Two pins, 1.5 mm thick and 6 mm apart, bring voltage and heating current to the tip of an electron gun, through a Kovar cap from which they differ by up to 6.5 kV. This part holds the pins in the cap, insulates them and closes the gun's vacuum of 10⁻⁷ Pa against the high-voltage plug, whose soft silicone nose presses on cap and insulator together. The cap's seat is 24.1 mm in diameter and 4 mm deep from its upper face, with a 22 mm opening in its floor toward the vacuum; the gun is baked at 200 °C, and 80 are built a year.

Vacuum of 10⁻⁷ Pa and a 200 °C bake rule out plastics and glued joints. The disc is alumina, pressed, machined before firing, ground on rim and faces after it, and metallised so that it can be brazed to cap and pins. The grinding is needed because fired alumina keeps its size only to about 1%, which is 0.24 mm on the diameter, and the seat is just 0.1 mm wider than the disc. The holes can stay as fired: 1% is 0.02 mm on their diameter and 0.06 mm on their spacing. Kovar shrinks much like alumina, so the joints survive cooling.

At 24 mm in diameter the disc has 0.05 mm all round in its seat for the braze. The two 1.6 mm holes leave the same round each pin.

The holes' outer edges lie 3.8 mm from the axis, and the bare metal of the cap begins at 11 mm on the vacuum side. That leaves 7.2 mm of clean ceramic, or 0.9 kV/mm at 6.5 kV.

The disc is 4 mm thick, as deep as its seat. Its top is therefore level with the cap, and the plug's silicone can lie on both without trapping air beside the pins. The rims have 0.3 mm chamfers, because sharp ceramic edges chip.

The model, in build123d:

```python
"""Pin insulator."""

from math import hypot
from build123d import *

CUT, HERE, SIDES = Mode.SUBTRACT, Location(), (-1, 1)


def out(at, z):
    return at * Pos(0, 0, z)


def pair_of(at, dx=0, dy=0):
    return [at * Pos(i * dx / 2, i * dy / 2, 0) for i in SIDES]


PIN_DISC_D = 24
PIN_DISC_T = 4
PIN_D = 1.5
PIN_PITCH = 6


def boss(d, z0, z1, *places, mode=Mode.ADD):
    with Locations(*[out(at, (z0 + z1) / 2) for at in places or [HERE]]):
        Cylinder(d / 2, abs(z1 - z0), mode=mode)


def bore(d, z0, z1, *places):
    boss(d, z0, z1, *places, mode=CUT)


def outline(points, plane=Plane.XY):
    """A sketch through (u, v) or (u, v, corner radius)."""
    with BuildSketch(plane) as sketch:
        with BuildLine():
            Polyline(*[p[:2] for p in points], close=True)
        make_face()
        for r in sorted({p[2] for p in points if len(p) > 2}):
            fillet([v for v in sketch.vertices() if any(p[2:] == (r,) and hypot(v.X - p[0], v.Y - p[1]) < 1e-4 for p in points)], r)
    return sketch.sketch


def revolved(points, at=HERE, mode=Mode.ADD):
    """A profile of (radius, z) turned about z."""
    with Locations(at):
        add(Solid.revolve(outline(points, Plane.XZ).face(), 360, Axis.Z), mode=mode)


def stepped(z0, *steps, hole=0, edge=0, at=HERE):
    """A turned shape from z0 through steps of (diameter, up to z), with both ends chamfered by edge."""
    points, z = [], z0
    for d, to in steps:
        points, z = points + [(d / 2, z), (d / 2, to)], to
    if edge:
        (r0, _), (r1, _) = points[0], points[-1]
        points = [(r0 - edge, z0), (r0, z0 + edge), *points[1:-1], (r1, z - edge), (r1 - edge, z)]
    revolved([(hole / 2, z0), *points, (hole / 2, z)], at)


with BuildPart() as disc:
    stepped(0, (PIN_DISC_D, PIN_DISC_T), edge=0.3)
    bore(PIN_D + 0.1, 0, PIN_DISC_T, *pair_of(HERE, dx=PIN_PITCH))

result = disc.part
```
